First reduction in a palm-sized driving toy: a tiny motor turns a gear wheel through this piece. 400,000 a year.

All distances run along the motor's shaft, from the plane of the wheel's axis.

- Wheel: nylon, 30 straight teeth, module 0.3, pressure angle 20 degrees, 2.2 wide. Its axis lies 6.3 from the shaft's. One turn of the shaft moves it one tooth; right-handed.
- Motor: its face lies 3.96 behind the datum. The knurled shaft is 0.8 across and ends 1.54 ahead of the datum.
- Housing: a round room 4.8 across, which ends 2.94 ahead of the datum.
- Duty: up to 13,800 rpm, up to 0.03 mN m, and 0.07 mN m when stalled. Greased.
- Damp air swells the wheel; the mesh must not bind.
- It must go onto the shaft to the right depth without a gauge.

Acetal runs well against nylon and hardly swells itself, and at this number it is moulded: two side halves form the thread and a drawn pin the bore.

With straight teeth on the wheel and a swelling material, the nominal mesh is too tight. I start from a 3.6 mm pitch diameter, which fits the centre distance, and set the thread 0.1 mm inside it. That makes the worm 4.0 mm across, and leaves 0.19 mm between its tips and the bottoms of the wheel's teeth.

The thread has one start with a lead of 0.94 mm, an angle of about 5 degrees. Its length of 4.5 mm is centred on the wheel and leaves 1.7 mm to the motor and 0.7 mm to the end of the room.

The bore is 0.78 mm for a press fit on the knurl. It is blind, and its floor lies 1.54 mm past the middle, so pushing the worm on until the shaft stops sets its place.

The part in build123d (millimetres):

```python
"""Worm. One start, right-handed; z = 0 lies in its middle. It is pressed on until the shaft's end meets the floor of its bore."""

import math
from build123d import *

LEAD_IN = 0.3
REAR_X = 64
PRESS = 0.02
WORM_MODULE, SPUR_MODULE, PRESSURE_ANGLE = 0.3, 0.4, 20
BACKLASH, TIP_CLEARANCE = 0.25, 0.3  # of the module
PINION_TEETH = 8
GEAR_TEETH = 26
WORM_PITCH_D, WORM_L, WORM_LEAD = 3.6, 4.5, math.pi * WORM_MODULE
WORM_RELIEF = 0.1  # its thread lies this far inside the pitch circle: room for the wheel's straight teeth, which swell in damp air
SPUR_CENTRES = SPUR_MODULE * (PINION_TEETH + GEAR_TEETH) / 2
IDLER_ANGLE = 105  # degrees up from level, from the toy's rear axle at REAR_X to the axis of the worm's gear wheel
IDLER_X = REAR_X + SPUR_CENTRES * math.cos(math.radians(IDLER_ANGLE))
MOTOR_X = 66.2
SHAFT_D = 0.8
SHAFT_L = 5.5


def turned(points):
    """A piece of revolution from its outline (radius, z)."""
    with BuildPart() as part:
        with BuildSketch(Plane.XZ):
            Polygon(*points, align=None)
        revolve(axis=Axis.Z)
    return part.part


def chamfered_bore(d, start, end, mouths=2):
    """A bore along z, with a lead-in at its start or at both ends."""
    r, lead = d / 2, LEAD_IN / 2
    far = [(r, end - lead), (r + lead, end)] if mouths == 2 else [(r, end)]
    return turned([(0, start), (r + lead, start), (r, start + lead), *far, (0, end)])


pitch, flank = WORM_PITCH_D / 2 - WORM_RELIEF, math.tan(math.radians(PRESSURE_ANGLE))
half = lambda r: (WORM_LEAD + BACKLASH * WORM_MODULE) / 4 + (r - pitch) * flank
root, past = pitch - (1 + TIP_CLEARANCE) * WORM_MODULE, pitch + WORM_MODULE + 0.05
with BuildPart() as groove:
    with BuildLine() as turn:
        Helix(WORM_LEAD, WORM_LEAD, pitch)
    with BuildSketch(Plane.XZ):
        Polygon((root, -half(root)), (past, -half(past)), (past, half(past)), (root, half(root)), align=None)
    sweep(path=turn.line, is_frenet=True)
with BuildPart() as part:
    Cylinder(pitch + WORM_MODULE, WORM_L, rotation=(0, 0, 45))
    for k in range(-3, 3):
        add(Pos(0, 0, k * WORM_LEAD) * groove.part, mode=Mode.SUBTRACT)
    add(chamfered_bore(SHAFT_D - PRESS, -WORM_L / 2, IDLER_X - MOTOR_X + SHAFT_L, 1), mode=Mode.SUBTRACT)

result = part.part
```
